This is the backbone and fixed grip of hand-held locking pliers. From the moving jaw's pivot, x runs toward the palm and y toward the jaws. It holds an 8.3 mm thick jaw tang (y = -10 to 22, back near x = 14.6 down to y = 8, then slanting to x = 12, its edges bevelled 1.8 mm) with a 6 mm cross pin at (8.5, 13.5), and an 8 mm thick moving jaw on a 4.9 mm rivet.

An M8 x 1.25 adjusting screw lies on x = 2, its knob coming up to y = -126. On its tip rides a 4 mm thick link with a heel of 5 mm radius, centred on x = 2 and sliding from y = -75 to -99. An 8 mm long cross pin must keep the link from escaping at the front. The heel pushes up to 2,900 N tailward, and 1,170 N palmward, falling to 920 N at the far end. A return spring pulls 15 N on a 1.6 mm post at y = -49.5. Damp toolboxes; 50,000 a year.

Everything sits between two walls, so I fold a channel from 2 mm 16MnCr5 strip. It forms soft and is case hardened afterwards, because the heel slides on its floor. Inside it is 8.4 mm wide, which suits tang and jaw. Outside bend radii of 4 mm leave 4.4 mm of flat floor for the 4 mm link. The floor lies 5.2 mm from the screw's axis, just clear of the heel.

Along the grip the edges turn in to a 4.6 mm slot, which catches the cross pin by 1.7 mm a side. The tail closes to an 11 mm tube with 9.5 mm of M8 thread, which saves a nut. Its seam is brazed.

The head is about 29 mm deep and the grip 15 mm. Bending is worst near y = -45 with the heel furthest back: 920 x 54 mm plus the screw's offset pull makes 54,000 N·mm. On about 140 mm³ that is 390 MPa. The 2,900 N pull on about 66 mm² adds 44 MPa, so the front edges carry about 430 MPa, within the hardened sheet's strength.

CAD program (CadQuery, mm):

```python
"""Fixed handle."""

import math

import cadquery as cq

ORIGIN = cq.Vector(0, 0)
A = ORIGIN  # moving jaw in fixed handle
E = cq.Vector(2, -75)  # link's heel, on the screw's axis
JAW_PIN = cq.Vector(8.5, 13.5)
JAW_PIN_D = 6
SHEET = 2
PLATE = 4
MOVING_JAW_T = 8
BRAZE_GAP, SIDE_PLAY = 0.05, 0.4
WIDE = MOVING_JAW_T + SIDE_PLAY + 2 * SHEET  # outside, across both walls
BACK_R = 4  # outside the channel's bends; the floor's flat is wider than the link
JAW_RIVET = (5, 8, 2.5, WIDE)
BACK_X, FRONT_X = E.x + 7.2, E.x - 7.8
LIPS_Y, NECK_Y, TUBE_Y, TAIL_Y = -63, -101, -110, -119.5
NECK_TOP_D = 18  # the tail is closed to a tube, and its seam is brazed shut
TUBE_D = 11
CORE_D = 6.7  # the tube's bore before it is drilled and tapped M8
FIXED_BACK = [(17, 40, 0), (16.6, 8, 80), (BACK_X, -44, 120), (BACK_X, -130, 0)]
FIXED_LIPS = [(FRONT_X, -130, 0), (FRONT_X, LIPS_Y, 15), (-25, -14, 15), (-25, 40, 0)]
FIXED_WALL = [(20, 22.3, 0), (5, 22.3, 30), (-13.7, 14, 13), (-3.6, -46, 90), (-3.6, -60, 10), (-6, -68, 0),
              (-6, TAIL_Y, 0), (20, TAIL_Y, 0)]
SLOT_W, SLOT_END_R = PLATE + 0.6, 0.4  # between the turned-in edges
THREAD_D = 8
POST_D = 1.6
POST_L = 5
POST = cq.Vector(BACK_X - POST_L, -49.5)  # under its head


def outline(workplane, corners):
    """A closed outline through corners (x, y, radius); the first corner is sharp."""
    points = [cq.Vector(x, y) for x, y, _ in corners]
    sketch = workplane.moveTo(points[0].x, points[0].y)
    for i in range(1, len(corners)):
        corner, r = points[i], corners[i][2]
        if not r:
            sketch = sketch.lineTo(corner.x, corner.y)
            continue
        back = (points[i - 1] - corner).normalized()
        ahead = (points[(i + 1) % len(points)] - corner).normalized()
        half = back.getAngle(ahead) / 2
        start = corner + back * (r / math.tan(half))
        end = corner + ahead * (r / math.tan(half))
        middle = corner + (back + ahead).normalized() * (r / math.sin(half) - r)
        sketch = sketch.lineTo(start.x, start.y).threePointArc((middle.x, middle.y), (end.x, end.y))
    return sketch.close()


def slab(corners, thickness=40):
    return outline(cq.Workplane("XY", origin=(0, 0, -thickness / 2)), corners).extrude(thickness)


def through(body, holes):
    for centre, d in holes:
        body = body.cut(cq.Workplane("XY", origin=(centre.x, centre.y, -WIDE)).circle(d / 2).extrude(2 * WIDE))
    return body


FIXED_JAW_HOLES = [(JAW_PIN, JAW_PIN_D + 2 * BRAZE_GAP)]
FIXED_HANDLE_HOLES = [(A, JAW_RIVET[0]), *FIXED_JAW_HOLES]


def fixed_form(inset):
    """The fixed handle's outside (inset = 0) or its room (inset = SHEET)."""
    tube, grip = (CORE_D if inset else TUBE_D) / 2, NECK_TOP_D / 2 - inset
    neck = outline(
        cq.Workplane("ZY", origin=(E.x, 0, 0)),
        [(0, -140, 0), (tube, -140, 0), (tube, TUBE_Y, 3 + inset), (grip, NECK_Y, 0), (40, NECK_Y, 0), (40, 50, 0), (0, 50, 0)],
    ).revolve(360, (0, 0, 0), (0, 1, 0))
    half_width = WIDE / 2 - inset
    profile = outline(cq.Workplane("XY", origin=(0, 0, -half_width)), FIXED_BACK + FIXED_LIPS)
    if inset:
        profile = profile.offset2D(-inset, "intersection")
    channel = (
        profile.extrude(2 * half_width)
        .faces("|Z").edges("not(<Y or >Y)").fillet(BACK_R - inset)
    )
    return neck.intersect(channel)


def link_slot():
    """The slot between the turned-in edges, which runs out into the tube's seam."""
    half = [(SLOT_W / 2, 0, 0), (SLOT_W / 2, NECK_Y, 10), (SLOT_END_R, TUBE_Y, SLOT_END_R)]
    corners = half + [(-z, y, r) for z, y, r in reversed(half)]
    return outline(cq.Workplane("ZY", origin=(E.x, 0, 0)), corners).extrude(30)


thread = cq.Workplane("XZ", origin=(E.x, TAIL_Y, 0)).circle(THREAD_D / 2).extrude(TAIL_Y - NECK_Y)
post_hole = cq.Workplane("YZ", origin=(POST.x, POST.y, 0)).circle(POST_D / 2).extrude(POST_L + 1)

handle = (
    fixed_form(0)
    .cut(fixed_form(SHEET))
    .intersect(slab(FIXED_WALL))
    .cut(link_slot())
    .cut(thread)
    .cut(post_hole)
)
handle = through(handle, FIXED_HANDLE_HOLES)

result = handle
```
